A drone's motor mount rests on top of a 35 mm arm tube and needs a lower half to grip it. The same part hangs the tube of a spray bar straight below the arm. From a datum on the arm's axis, the mount's flat face is 6 mm up and has four M4 threaded holes, at ±14 mm along the arm and ±26.5 mm across. The spray tube is 22 mm outside; its top end is 21 mm below the datum, square to the arm, with a 3.2 mm cross hole, parallel to the arm, 15 mm further down. Full motor thrust makes the arm press down on this part with up to 265 N, and the spray bar adds about 0.25 kg. It works outdoors, wet with crop chemicals. Plan for 40,000 a year.

The arm's 265 N is shared by four M4 screws, 66 N each, so a moulding in glass-filled nylon carries it and needs no paint against the chemicals.

The body is 42 mm along the arm and 63 mm across, just enough to surround the screws. A half round channel with a 3.2 mm wall holds the arm. The flanges are 3.9 mm thick and end 0.6 mm below the mount's face; the screws close that gap onto the tube, so it is held tight whatever its tolerance.

The spray tube's socket grows out of the channel's underside. It is 25 mm deep, with a wall of about 2.6 mm at the mouth, and its bore closes from 22.55 to about 22.1 mm, so the tube goes in easily and ends up snug. A ledge stops the tube 3.5 mm under the arm; a 17 mm opening cores out the middle of that ledge. All of this draws from the mould up and down. Only the 3.2 mm cross hole is drilled.

The model, in CadQuery:

```python
"""Drop clamp. x runs along the arm and z up. The origin is where the motor's axis meets the arm's; the brief's datum lies at x = -93."""

import math
import cadquery as cq

DRAFT = 1.0
PIN_DRAFT = 0.55
TUBE_D = 35
SADDLE_FOOT = 6
DROP_X = -93
DROP_D = 22
DROP_TOP = -21
DROP_SOCKET = -46
CLAMP_SCREWS = [(DROP_X + x, y) for x in (-14, 14) for y in (-26.5, 26.5)]
CLAMP_FLANGE = SADDLE_FOOT - 4.5
CLAMP_FACE = SADDLE_FOOT - 0.6


def slope(degrees):
    return math.tan(math.radians(degrees))


def drafted(w, h, top, bottom, radius=0):
    """A block between two levels, narrowing downward. Its outline is w by h at z = 20."""
    sections = []
    for z in (top, bottom):
        by = (20 - z) * slope(DRAFT)
        section = cq.Sketch().rect(w - 2 * by, h - 2 * by)
        if radius:
            section = section.vertices().fillet(radius - by)
        sections.append(section.moved(cq.Location((0, 0, z))))
    return cq.Workplane("XY", origin=(DROP_X, 0, 0)).placeSketch(*sections).loft(ruled=True)


def post(d, start, end, draft):
    """A round post on the drop tube's axis, d across at start, narrowing toward end."""
    height = abs(end - start)
    direction = cq.Vector(0, 0, 1 if end > start else -1)
    cone = cq.Solid.makeCone(d / 2, d / 2 - height * slope(draft), height, cq.Vector(DROP_X, 0, start), direction)
    return cq.Workplane(obj=cone)


def clamp_channel(radius):
    return (
        cq.Workplane("YZ", origin=(DROP_X, 0, 0))
        .moveTo(radius, 0)
        .lineTo(radius + 1.4, 25)
        .lineTo(-radius - 1.4, 25)
        .lineTo(-radius, 0)
        .threePointArc((0, -radius), (radius, 0))
        .close()
        .extrude(80, both=True)
    )


flange = drafted(42, 63, CLAMP_FACE, CLAMP_FLANGE, 5)
saddle = drafted(42, 60, CLAMP_FACE, -25).intersect(clamp_channel(TUBE_D / 2 + 3.2))
cross = (
    cq.Workplane("YZ", origin=(DROP_X, 0, DROP_SOCKET + 10))
    .circle(3.2 / 2)
    .extrude(20, both=True)
)
screws = (
    cq.Workplane("XY", origin=(0, 0, CLAMP_FLANGE - 1))
    .pushPoints(CLAMP_SCREWS)
    .circle(4.5 / 2)
    .extrude(CLAMP_FACE - CLAMP_FLANGE + 1)
)

result = (
    flange
    .union(saddle)
    .union(post(DROP_D + 7, -13, DROP_SOCKET, DRAFT))
    .cut(post(DROP_D + 0.55, DROP_SOCKET, DROP_TOP, PIN_DRAFT))
    .cut(cross)
    .cut(post(17, DROP_TOP, -12, 2))
    .cut(clamp_channel(TUBE_D / 2))
    .cut(screws)
)
```
